Inside a capstan's gearcase, a crank turns the shift spindle's 60 degree swing into the straight travel of a gear fork. The fork needs 22 mm, plus about half a millimetre of play. The spindle is 9.94 mm in diameter and takes a 3 x 16 mm spring pin across it. A 6 x 16 mm dowel, parallel to the spindle, works in the fork's 6.1 mm slot and must stand 8 mm out of the crank on the side away from the cover. The dowel sees up to 85 N sideways. The crank runs in grease, and 2,000 are needed each year.

The travel sets the radius: 2 × 22.5 mm × sin 30° = 22.5 mm, which is the fork's 22 mm and its play.

The crank is a flat link with round ends, 18 mm wide, laser cut from 8 mm stainless 304 plate. The thickness does two jobs. It holds half of the 16 mm dowel, and it leaves 2.5 mm of metal above and below the 3 mm cross hole. The 18 mm width hides the 16 mm spring pin.

The dowel's hole is finished to 5.97 mm for a press fit, so the dowel needs no other fastening. The spindle's hole is 10 mm, with 4 mm of metal round it. The load is small for this section, so there is nothing to gain from a forging or casting.

The part in CadQuery (millimetres):

```python
"""Crank."""

import cadquery as cq

PRESS = 0.03
OUT = (0, 0)
PIN_D = 3
DOWEL_D = 6
SPINDLE_D = 10
CRANK_R = 22.5
CRANK_T = 8
CRANK_Z = -34


def cross_hole(z, d=PIN_D):
    return cq.Workplane("YZ", origin=(-12, 0, z)).circle(d / 2).extrude(24)


CRANK_PIN_Z = CRANK_Z + CRANK_T / 2

crank = (
    cq.Workplane("XY", origin=(0, 0, CRANK_Z))
    .pushPoints([(0, -CRANK_R / 2)])
    .slot2D(CRANK_R + 18, 18, 90)
    .pushPoints([OUT])
    .circle(SPINDLE_D / 2)
    .pushPoints([(0, -CRANK_R)])
    .circle((DOWEL_D - PRESS) / 2)
    .extrude(CRANK_T)
    .cut(cross_hole(CRANK_PIN_Z))
)

result = crank
```
